- Carries the swinging spring balancer of a robot arm on a shelf of its turning frame.
- Datum: centre of the shelf's machined pad; x toward the arm, y across, z up; mm.
- Shelf: pad 154 x 174, with eight M16 threads at x ±44, y ±20 and ±60.
- Balancer: a drum 344 across that tilts from 8° down to 31° up about an axis at x -63, z 250. Bosses on its sides reach 192 either side of the middle, and stub shafts in them carry spherical roller bearings, 40 x 80 x 23, at 212 to 235 either side of the middle, with 56 x 72 x 8 seals inside them.
- Load: up to 33 kN at that axis, forward and 31° upward, rising and falling with every arm move.
- Outside of each arm: four M12 threads for attachments.
- Bearings are greased in place; mica dust about.
- 600 a year.

The 33 kN pull acts 250 mm above the pad and pries at the foot with 28.4 x 0.250 + 16.8 x 0.063 = 8.2 kN m. Over the 88 mm between the screw rows that is 93 kN, or about 25 kN for each of four M16 with the upward pull added, well below their preload.

A U-shaped fork in ductile iron carries this in one piece. It is sand cast round a core, and the drum hangs between its arms. The pattern is split at the middle and drawn up to 255 mm along the front and rear faces, which would tear the sand if they were parallel. So they lean in by 1° to either side of the split, which takes 4.5 mm off each at the arms' outer faces, and the foot's sides lean in by 1.5°. The foot is 150 x 170 mm, with the screws in a well under the drum on a 30 mm floor. A cast hollow leaves 7 mm round the drum at its steepest tilt.

Both bearing seats are bored from outside, 56 mm deep, so bearings and end caps go in after the drum is in place. M6 ports above them take grease.

CAD program (build123d, mm):

```python
"""Cradle. The origin is not the brief's datum: the centre of the shelf's pad lies at x -303, y 0, z 390 here."""

import math
from functools import cache
from typing import NamedTuple
from build123d import *

SHOULDER = (320, 780)  # x and z of the robot arm's shoulder axis
SNUG = 0.01
LEAD = 1  # lead-in of seats and pilots
BACK_SLOPE, LIP_SLOPE = (math.tan(math.radians(a)) for a in (30, 20))  # of the lead-in at a bore's far end; of one that enters a seal against its lip
DRAFT = 1.5
PITCH = {3: 0.5, 4: 0.7, 5: 0.8, 6: 1, 8: 1.25, 10: 1.5, 12: 1.75, 16: 2, 20: 2.5, 24: 3, 30: 2}  # M30 is a fine thread
CLEAR = {3: 3.4, 4: 4.5, 5: 5.5, 6: 6.6, 8: 9, 10: 11, 12: 13.5, 16: 17.5}
CENTRE = (0, 0)


def polar(r, angle, centre=CENTRE):
    return centre[0] + r * math.cos(math.radians(angle)), centre[1] + r * math.sin(math.radians(angle))


def corners(w, h, centre=CENTRE):
    return [(centre[0] + a * w / 2, centre[1] + b * h / 2) for a, b in ((1, -1), (1, 1), (-1, 1), (-1, -1))]


def oblong(w, h, r, centre=CENTRE):
    """An outline is a list of circles (u, v, r), counter-clockwise, joined by tangents; a negative r is a hollow."""
    return [(u, v, r) for u, v in corners(w - 2 * r, h - 2 * r, centre)]


SHELF = 390
LUG_R = 238
LUG_ANGLE = 191.5
PIVOT = polar(700, LUG_ANGLE, SHOULDER)
SHELL_R = 172
SHELL_REAR = -174
CRADLE_Y = (200, 268)
CRADLE_X, CRADLE_FOOT = -303, (150, 170)
CRADLE_SEAT, CRADLE_FLOOR = SHELF + 30, SHELF + 49
CRADLE_KNEE = (110, SHELF + 149, 145), (CRADLE_Y[0] - 106, CRADLE_FLOOR + 110, -110)  # its outer and its inner circle
CRADLE_BOLTS = [(CRADLE_X + x, y) for x in (-44, 44) for y in (-60, -20, 20, 60)]
BALANCER_TILT = LUG_ANGLE - 180 + math.degrees(math.asin(LUG_R / math.dist(PIVOT, SHOULDER)))  # at its steepest
ROLLER = (40, 80, 23)  # spherical roller bearing 22208


def spot(axis, level, u, v):
    """The point at a level along an axis; u and v are the other two coordinates, in the order x, y, z."""
    return Vector({"X": (level, u, v), "Y": (u, level, v), "Z": (u, v, level)}[axis[-1]])


def heading(way):
    return spot(way, -1 if way[0] == "-" else 1, 0, 0)


def face_at(way, level, place=CENTRE):
    return Plane(spot(way, level, *place), x_dir=spot(way, 0, 1, 0), z_dir=heading(way))


def arcs_of(outline, inset=0.0):
    """Each circle of an outline as (centre, radius, first angle, sweep)."""
    normals = []
    for (u0, v0, r0), (u1, v1, r1) in zip(outline, [*outline[1:], outline[0]]):
        normals.append(math.degrees(math.atan2(v1 - v0, u1 - u0) - math.acos((r0 - r1) / math.hypot(u1 - u0, v1 - v0))))
    return [((u, v), r - inset, a, (b - a) % 360 - 360 * (r < 0)) for (u, v, r), a, b in zip(outline, [normals[-1], *normals], normals)]


def sketch_of(axis, level, outline, inset=0.0):
    if len(outline) == 1:
        return Face(Wire.make_circle(outline[0][2] - inset, face_at(axis, level, outline[0][:2])))
    arcs = [[spot(axis, level, *polar(r, a + sweep * t, c)) for t in (0, 0.5, 1)] for c, r, a, sweep in arcs_of(outline, inset)]
    return Face(Wire([e for arc, after in zip(arcs, [*arcs[1:], arcs[0]]) for e in (Edge.make_three_point_arc(*arc), Edge.make_line(arc[2], after[0]))]))


def edges_at(shape, axis, level):
    way = heading(axis[-1])
    return [e for e in shape.edges() if all(abs((e @ t).dot(way) - level) < 1e-4 for t in (0, 0.3, 0.6))]


def prism(axis, outline, low, high, inset=0.0):
    return Solid.extrude(sketch_of(axis, low, outline, inset), spot(axis, high - low, 0, 0))


def rod(axis, d, low, high, place=CENTRE):
    return Solid.make_cylinder(d / 2, abs(high - low), face_at(axis[-1], min(low, high), place))


def pad(axis, outline, low, high, widest=None, draft=DRAFT, rounds=(0, 0), inset=0.0):
    """An outline drawn from its widest level to both ends with draft, its end edges rounded."""
    widest = low if widest is None else widest
    below, above = draft if isinstance(draft, tuple) else (draft, draft)
    levels = sorted({low, high, min(max(widest, low), high)})
    with BuildPart() as part:
        loft([sketch_of(axis, z, outline, inset + abs(z - widest) * math.tan(math.radians(below if z < widest else above))) for z in levels], ruled=True)
        for level, r in zip((low, high), rounds):
            if r:
                fillet(edges_at(part.part, axis, level), r)
    return part.solid()


def spun(axis, profile, place=CENTRE):
    """A revolved profile of (radius, level) or (radius, level, corner radius)."""
    with BuildPart() as part:
        with BuildSketch(Plane.XZ) as section:
            with BuildLine():
                Polyline(*(p[:2] for p in profile), close=True)
            make_face()
            for r, z, corner in (p for p in profile if len(p) > 2):
                fillet(section.vertices().sort_by_distance((r, z, 0))[0], corner)
        revolve(axis=Axis.Z)
    return part.solid().transform_shape(face_at(axis, 0, place).reverse_transform)


def seams(shape, first, second):
    """The edges along which two bodies meet."""
    skins = second.shell(), first.shell()
    return [e for e in shape.edges() if all(skin.distance_to(e @ 0.4) < 1e-3 for skin in skins)]


def blended(first, second, r):
    both = first.fuse(second).solid()
    return both.fillet(r, seams(both, first, second)).solid()


def blend_on(part, r, *bodies):
    """Adds bodies to a casting, with a radius at their roots."""
    for body in bodies:
        add(blended(part.solid(), body, r), mode=Mode.REPLACE)


def trimmed(first, second, r):
    common = first.intersect(second).solid()
    return common.fillet(r, seams(common, first, second)).solid()


class Seat(NamedTuple):
    """A machined bore that opens toward way at level. opening: the hole in its floor, or None if it has no floor. back: the length of a lead-in at its far end."""

    way: str
    level: float
    place: tuple
    d: float
    depth: float
    opening: float | None = None
    lead: float = LEAD
    back: float = 0

    def solids(self):
        r = self.d / 2
        mouth = [(r, -self.lead), (r + self.lead + 0.5, 0.5)] if self.lead else [(r, 0.5)]
        end = [(r + self.back * BACK_SLOPE, -self.depth), (r, self.back - self.depth)] if self.back else [(r, -self.depth)]
        return [face_at(self.way, self.level, self.place) * spun("Z", [(0, -self.depth), *end, *mouth, (0, 0.5)])]


class Holes(NamedTuple):
    """Holes from a level. kind: drill, tap or ream. sink: diameter and height of the counterbore or spot face above that level."""

    way: str
    level: float
    places: list
    d: float
    depth: float
    kind: str = "drill"
    sink: tuple | None = None
    above: float = 0.5

    def solids(self):
        steps = [(self.d, -self.depth, self.above)]
        if self.sink:
            steps = [(self.d, -self.depth, 0), (self.sink[0], 0, self.sink[1])]
        if self.kind == "tap":
            steps = [(tap_drill(self.d), -self.depth - 2 * PITCH[self.d], -self.depth), *steps]
        hole = spun("Z", [(0, steps[0][1]), *((d / 2, z) for d, *ends in steps for z in ends), (0, steps[-1][2])])
        return [face_at(self.way, self.level, place) * hole for place in self.places]


def tap_drill(d):
    return math.ceil((d - PITCH[d]) * 10 - 0.01) / 10


def cutters(features):
    return [solid for feature in features for solid in feature.solids()]


SIDES = (("+Y", 1), ("-Y", -1))
FORK_BOSSES = [(PIVOT[0] + u, PIVOT[1] + v) for u, v in ((8, -78), (54, -70), (24, -122), (70, -114))]


@cache
def cradle_outside():
    inner, outer = CRADLE_Y
    with BuildPart() as part:
        heel, toe = ((CRADLE_X + s * (CRADLE_FOOT[0] / 2 - 16), SHELF - 20, 16) for s in (-1, 1))
        half = [CRADLE_KNEE[0], (240, 730, 15), (inner + 19, 731, 15), CRADLE_KNEE[1]]
        fork = prism("X", [*half, *((-y, z, r) for y, z, r in half[::-1])], -460, -180)
        for _, s in SIDES:  # the pattern is split at y 0; each half is rounded before it is cut off there, as a rounding can't cross the crease
            side = pad("Y", [(*PIVOT, 56), heel, toe, (-266, 470, 42)], -300, 300, -300 * s, 1, inset=-300 * math.tan(math.radians(1)))
            add(trimmed(side, fork, 6).intersect(rod("Y", 800, 0, 300 * s, PIVOT)).solid())
        foot, middle = oblong(CRADLE_FOOT[0] - 3.7, CRADLE_FOOT[1], 14, (CRADLE_X, 0)), (CRADLE_X, 0, CRADLE_FOOT[0] / 2)
        add(prism("Z", [foot[0], middle, *foot[1:3], middle, foot[3]], SHELF, SHELF + 10))  # widest at the split, with a draft of 1.5 degrees
        for _, s in SIDES:
            blend_on(part, 8, spun("Y", [(0, s * inner), (61, s * inner, 3), (59, s * outer, 4), (0, s * outer)], PIVOT))
            add([spun("Y", [(0, s * 230), (17, s * 230), (15, s * (outer - 4)), (0, s * (outer - 4))], place) for place in FORK_BOSSES])
        add(pad("Z", oblong(124, 158, 20, (CRADLE_X, 0)), CRADLE_SEAT + 3, CRADLE_FLOOR + 5, draft=-8, rounds=(3, 0)), mode=Mode.SUBTRACT)  # the screws' well
        add(Pos(PIVOT[0], 0, PIVOT[1]) * Rot(0, -BALANCER_TILT, 0) * rod("X", 2 * SHELL_R + 14, SHELL_REAR, -65), mode=Mode.SUBTRACT)  # room for the shell
    return part.solid()


def cradle_rooms():
    return [rod("Y", 66, -CRADLE_Y[1] - 30, CRADLE_Y[1] + 30, PIVOT)]


PIVOT_BEARING_Y = 212
GREASE_PORTS = Holes("+Z", PIVOT[1] + 56, corners(20, 492, (PIVOT[0], 0)), 6, 25, "tap", (12, 6))
CRADLE_CUTS = [
    *(Seat(way, s * CRADLE_Y[1], PIVOT, ROLLER[1] - SNUG, CRADLE_Y[1] - PIVOT_BEARING_Y, 66) for way, s in SIDES),
    *(Seat(way, s * PIVOT_BEARING_Y, PIVOT, 72, 14, lead=0) for way, s in SIDES),
    *(Holes(way, s * (CRADLE_Y[1] - 4), FORK_BOSSES, 12, 68, "tap") for way, s in SIDES),
    Holes("+Z", CRADLE_SEAT, CRADLE_BOLTS, CLEAR[16], 34, sink=(26, 5)),
    Holes("+Z", CRADLE_FLOOR, corners(80, 240, (CRADLE_X, 0)), 8, 50, above=8),  # it is clamped through these in the mill
    GREASE_PORTS,
]
outside = cradle_outside()
rooms = cradle_rooms()
cuts = CRADLE_CUTS

with BuildPart() as part:
    add(outside)
    if rooms:
        add(rooms, mode=Mode.SUBTRACT)
    add(cutters(cuts), mode=Mode.SUBTRACT)

result = part.part
```
